- Carries the last joint of a palletizing robot and hangs on the joint before it. Datum: where the vertical roll axis crosses the level pitch axis.
- Pitch joint, 73 mm to one side: pilot Ø85, face 70 from the datum, nine M4 and three Ø4 dowels on Ø70, 30° apart with a dowel lowest, screwed from inside.
- Roll joint, pushed in from below; its joint plane is 88 under the datum. From there it needs Ø104 for 6 mm (seal), Ø102 to a ledge at 23, then room for a Ø89 body. Twelve M3 on Ø95 enter the ledge, one set 3° off. It reaches 143 deep.
- A cover closes the upper outer corner on a 45° plane, 6 above the datum on the roll axis, with five M3 round its rim.
- Load: 217 N m peak about the pitch axis, 26 kg hanging below.
- Indoors, drips. 200 yearly.

Two joints at right angles give two crossing cylinders: Ø112 upright for the roll joint and Ø110 toward the pitch joint. I cast them as one hollow A356-T6 piece in sand, because the rooms meet inside and a core forms them together. The bores and faces are then machined.

Ø112 leaves 4 mm round the seal and 5 mm round the joint's flange. Above the threads for that flange the bore is Ø92, so 10 mm of wall remains for the cover's threads. Those holes stay blind, which keeps water out.

The cover's 45° plane decides access. The pitch screws lie up to 30 mm below the pitch axis, and at that height the corner is open from 36 mm outward, so a driver reaches them straight on before the roll joint goes in. The ring that they clamp is 8 mm thick. One M3 hole of the roll joint's ring is 3° off, so the joint fits in one position only.

CAD program (CadQuery, mm):

```python
"""Wrist housing."""

import math
import cadquery as cq

GAP = 1  # between two links
WRIST_FACE = 102  # the forearm's joint face, as y in the forearm's own frame
WRIST_Y = 175  # the roll axis in that same frame; in this program it stands at y = 0
ROLL_FACE = -88  # the wrist housing's joint face, from axis 4
CAP_RIM = 3
CAP_GAP = 1.3
SLEEVE_FLANGE = (5.8, 0.5)
CAP_SCREW_L = 10
CAP_GRIP = CAP_SCREW_L - SLEEVE_FLANGE[1] - CAP_RIM - CAP_GAP  # their holes stay blind in the lip, which keeps water out
WRIST_R = 56
WRIST_BORE = 46
WRIST_TOP = 74
WRIST_SEAM = ((-56, 62), (56, -50))
WRIST_SCREWS = [(0, -71.5), *[(side * x, y) for x, y in ((50.5, -14), (42.5, 40)) for side in (1, -1)]]  # the first lies in a niche of the cover's dome

# The small joint's cartridge
ODD_SCREW = 3
SEAL = (85, 104, 6)
BORE, BODY, PLAY = 102, 89, 0.5
FLANGE_SCREWS, FLANGE_SCREW_L = (3, 95, 12), 20
BEARING = (70, 86, 8)
RETAINER_T, SHOULDER_T = 2.5, 3
WINDOWS = (26, 31)
LINK_SCREWS, LINK_T = (4, 70, 12), 8
PILOT = 2
DOWEL, DOWEL_ANGLES = 4, (0, 150, 300)
METRIC = {3: (0.5, 3.4, 5.5, 2.5), 4: (0.7, 4.5, 7, 3)}
WASHERS = {4: (4.3, 9, 0.8)}  # ISO 7089, 300 HV: bore, diameter, thickness

SENSOR_Z = -GAP - PILOT
RETAINER_Z = SEAL[2] + 0.5 + FLANGE_SCREWS[0]
LEDGE_Z = RETAINER_Z + RETAINER_T + BEARING[2] + SHOULDER_T
FLANGE_GRIP = FLANGE_SCREW_L - (LEDGE_Z - RETAINER_Z)  # how far the cartridge's screws go into the casting

OUT_4 = cq.Plane(origin=(0, WRIST_FACE - WRIST_Y, 0), xDir=(0, 0, -1), normal=(0, -1, 0))
SEAT_5 = cq.Plane(origin=(0, 0, ROLL_FACE), xDir=(1, 0, 0), normal=(0, 0, 1))


def polar(r, angle):
    return r * math.cos(math.radians(angle)), r * math.sin(math.radians(angle))


def clocked(ring):
    """A screw ring that goes together in one position only."""
    angles = [360 * k / ring[2] for k in range(ring[2] - 1)] + [-360 / ring[2] + ODD_SCREW]
    return [polar(ring[1] / 2, angle) for angle in angles]


def drill(points, d, z, depth, at):
    """Tools for holes from height z, down for a positive depth and up for a negative one."""
    return cq.Workplane(at).workplane(offset=z).pushPoints(points).circle(d / 2).extrude(-depth)


def tap(body, points, d, z, grip, at):
    """Blind threads for screws that go in by grip: the tap runs 2 pitches further, and its drill 2 more."""
    pitch = math.copysign(METRIC[d][0], grip)
    return (
        body
        .cut(drill(points, d, z, grip + 2 * pitch, at))
        .cut(drill(points, d - abs(pitch), z, grip + 4 * pitch, at))
    )


def slant(a, b):
    """The plane of a cap's seam, through two points (y, z); the cap lies to the left of the way from a to b."""
    a, b = cq.Vector(0, *a), cq.Vector(0, *b)
    return cq.Plane(origin=(a + b) * 0.5, xDir=(1, 0, 0), normal=cq.Vector(1, 0, 0).cross(b - a))


seam = slant(*WRIST_SEAM)

# The skin, cut off at the cap's seam
housing = (
    cq.Workplane(SEAT_5)
    .circle(WRIST_R)
    .extrude(WRIST_TOP - ROLL_FACE)
    .union(cq.Workplane("XZ").circle(WRIST_R - 1).extrude(WRIST_Y - WRIST_FACE - GAP))
    .cut(cq.Workplane(seam).rect(400, 400).extrude(200))
)

# The stepped bore that takes a cartridge, as (radius, z) from the face inward
ring_z = LEDGE_Z + FLANGE_GRIP + 4 * METRIC[FLANGE_SCREWS[0]][0] + 3
r = BODY / 2 + PLAY
seat_bore = (
    cq.Workplane("XZ", origin=(0, 0, ROLL_FACE))
    .polyline([
        (0, -GAP / 10),
        (SEAL[1] / 2 + 0.6, -GAP / 10),
        (SEAL[1] / 2, 0.5),
        (SEAL[1] / 2, SEAL[2]),
        (BORE / 2, SEAL[2]),
        (BORE / 2, LEDGE_Z),
        (r, LEDGE_Z),
        (r, ring_z),
        (WRIST_BORE, ring_z + 2),
        (WRIST_BORE, WRIST_TOP - ROLL_FACE),
        (0, WRIST_TOP - ROLL_FACE),
    ])
    .close()
    .revolve(360, (0, 0), (0, 1))
)

# The pilot and the inward flange that take a torque sensor; the screws' washers bear on its back
back = SENSOR_Z - LINK_T
heads = LINK_SCREWS[1] / 2 + WASHERS[LINK_SCREWS[0]][1] / 2 + 0.5
output_bore = (
    cq.Workplane(cq.Plane(origin=(0, WRIST_FACE - WRIST_Y, 0), xDir=(1, 0, 0), normal=(0, 0, -1)))
    .polyline([
        (0, -GAP + 0.1),
        (SEAL[0] / 2 + 0.6, -GAP + 0.1),
        (SEAL[0] / 2, -GAP - 0.5),
        (SEAL[0] / 2, SENSOR_Z),
        (WINDOWS[1], SENSOR_Z),
        (WINDOWS[1], back),
        (heads, back),
        (heads, back - 2),
        (heads + 0.5, back - 2),
        (heads + 1, back - 8),
        (heads + 1, WRIST_FACE - WRIST_Y + 8),
        (0, WRIST_FACE - WRIST_Y + 8),
    ])
    .close()
    .revolve(360, (0, 0), (0, 1))
)
housing = housing.cut(seat_bore).cut(output_bore)

# The screws that join a torque sensor to the next link. Dowels take some of the ring's places.
link_points = [polar(LINK_SCREWS[1] / 2, angle) for angle in range(0, 360, 360 // LINK_SCREWS[2]) if angle not in DOWEL_ANGLES]
dowel_points = [polar(LINK_SCREWS[1] / 2, angle) for angle in DOWEL_ANGLES]

# The screw and dowel holes of the machined ends and of the seam
housing = tap(housing, clocked(FLANGE_SCREWS), FLANGE_SCREWS[0], LEDGE_Z, -FLANGE_GRIP, SEAT_5)
housing = housing.cut(drill(link_points, METRIC[LINK_SCREWS[0]][1], SENSOR_Z, LINK_T, OUT_4))
housing = housing.cut(drill(dowel_points, DOWEL + 0.05, SENSOR_Z, LINK_T, OUT_4))
housing = tap(housing, WRIST_SCREWS, 3, 0, CAP_GRIP, seam)

result = housing
```
